A demolition machine props itself on four swinging legs, and each leg hangs on one of these pins. Measured from the joint's middle, the chassis bracket holds two bronze bushes, 35 mm bore, from 19 to 54 mm on either side. The leg has a 35 mm bored boss from 60 to 80 mm on either side.

The pin must turn with the leg and run in the bushes. It carries 116 kN across the joint when the leg's cylinder is at full pressure, swings slowly through 118°, and is greased from one end in heavy dust. Parts of the folding leg pass close by, so nothing may stand more than 10 mm beyond the bosses. It must come out for repair. Volume is 240 a year.

Each side passes 58 kN from boss to bush, with 33.5 mm between their middles. That is 1.94 kNm on a 35 mm pin, or about 465 MPa. Structural steel would yield, so it is 42CrMo4, turned, then induction hardened and ground where the bronze runs.

To make it turn with the leg, the last 20 mm under the head is ground to 35.05 mm, a light press in one boss. The rest is 34.94 mm, so it slides through everything else and drives out easily. A 5 mm head stops it at one end and a circlip in a 33 mm groove at the other. The groove lies 2 mm beyond the boss, since the leg is welded and its width varies.

Grease enters at the head, runs down a 9 mm drilling and leaves by a 5 mm cross hole near the middle, between the two bushes. The nipple sits in a well 18 mm wide and 8 mm deep, so it hardly stands out past the head.

The cross hole lies where the full 1.94 kNm bends the pin. Pointing along the leg, it would raise the stress to about 610 MPa, and to roughly twice that at its edge, where the pin could crack. So a 2 mm dimple, drilled in the head in line with the hole, shows the fitter which way the hole points. The pin is pressed in with the line from nipple to dimple square to the line from hip to ankle. The leg's cylinder and foot both act at the ankle, so the pull keeps to that line as the leg swings, and the hole's mouths stay where bending hardly stresses the pin.

The part in CadQuery (millimetres):

```python
"""Hip pin."""

import math
import cadquery as cq

RUN = 0.06  # off a pin or axle that runs in a bored hole
PIN_TIGHT = 0.05
LEAD = 1  # lead-in chamfers
NIPPLE, NIPPLE_DEEP, GREASE_D = 10, 10, 9  # M10 x 1 for a grease nipple or line, and its drill
LEG_PIN = 35
LEG_BOSS_L = 20
CHEEK_IN = 47
CHEEK_T = 12
CHEEK_OUT = CHEEK_IN + CHEEK_T
PIN_FLOAT = 2


def turned(profile):
    """A piece of revolution about z, from its (radius, z) profile."""
    return cq.Workplane("XZ").polyline(profile).close().revolve(360, (0, 0, 0), (0, 1, 0))


def drill(diameter, start, depth):
    """A blind hole with the drill's point."""
    r = diameter / 2
    point = r / math.tan(math.radians(59))
    return turned([(0, 0), (r, 0), (r, -depth), (0, -depth - point)]).translate(start)


CROSS_HOLE = 5
MARK, MARK_AT, MARK_DEEP = 2, 16, 0.5  # a dimple in the head, so far off the axis, shows which way the cross hole points: fit it square to the line from hip to ankle


def leg_pin_profile(half, seat):
    """A headed pin, tight for the length of its seat so that it doesn't turn, with a groove for a circlip DIN 471 35 x 1.5."""
    r, tight, clip = (LEG_PIN - RUN) / 2, (LEG_PIN + PIN_TIGHT) / 2, -half - PIN_FLOAT
    end = clip - 1.6 - 4
    return [(0, end), (r - LEAD, end), (r, end + LEAD), (r, clip - 1.6), (16.5, clip - 1.6), (16.5, clip), (r, clip), (r, half - seat), (tight, half - seat + LEAD), (tight, half), (r + 5.5, half), (r + 5.5, half + LEG_PIN_HEAD - 1), (r + 4.5, half + LEG_PIN_HEAD), (0, half + LEG_PIN_HEAD)]


HIP_HALF = CHEEK_OUT + 1 + LEG_BOSS_L
HIP_PIN = (HIP_HALF, LEG_BOSS_L)
LEG_PIN_HEAD, LEG_GREASE, NIPPLE_WELL, NIPPLE_SINK = 5, 8, 18, 8  # the grease way ends so much deeper than half the length; the nipple is sunk, so the folding leg passes it
NIPPLE_SEAT = LEG_PIN_HEAD - NIPPLE_SINK


def grease_way(top, diameter, depth):
    """A nipple's thread, a gallery along the pin and a cross hole."""
    thread = cq.Workplane("XY", origin=(0, 0, top)).circle(NIPPLE / 2).extrude(-NIPPLE_DEEP)
    cross = cq.Workplane("YZ", origin=(0, 0, top - depth + 6)).circle(CROSS_HOLE / 2).extrude(diameter / 2, both=True)
    return drill(GREASE_D, (0, 0, top), depth).union(thread).union(cross)


def leg_pin(half, seat):
    well = cq.Workplane("XY", origin=(0, 0, half + NIPPLE_SEAT)).circle(NIPPLE_WELL / 2).extrude(NIPPLE_SINK)
    return (
        turned(leg_pin_profile(half, seat))
        .cut(well)
        .cut(grease_way(half + NIPPLE_SEAT, LEG_PIN, half + LEG_GREASE))
        .cut(drill(MARK, (MARK_AT, 0, half + LEG_PIN_HEAD), MARK_DEEP))
    )


result = leg_pin(*HIP_PIN)
```
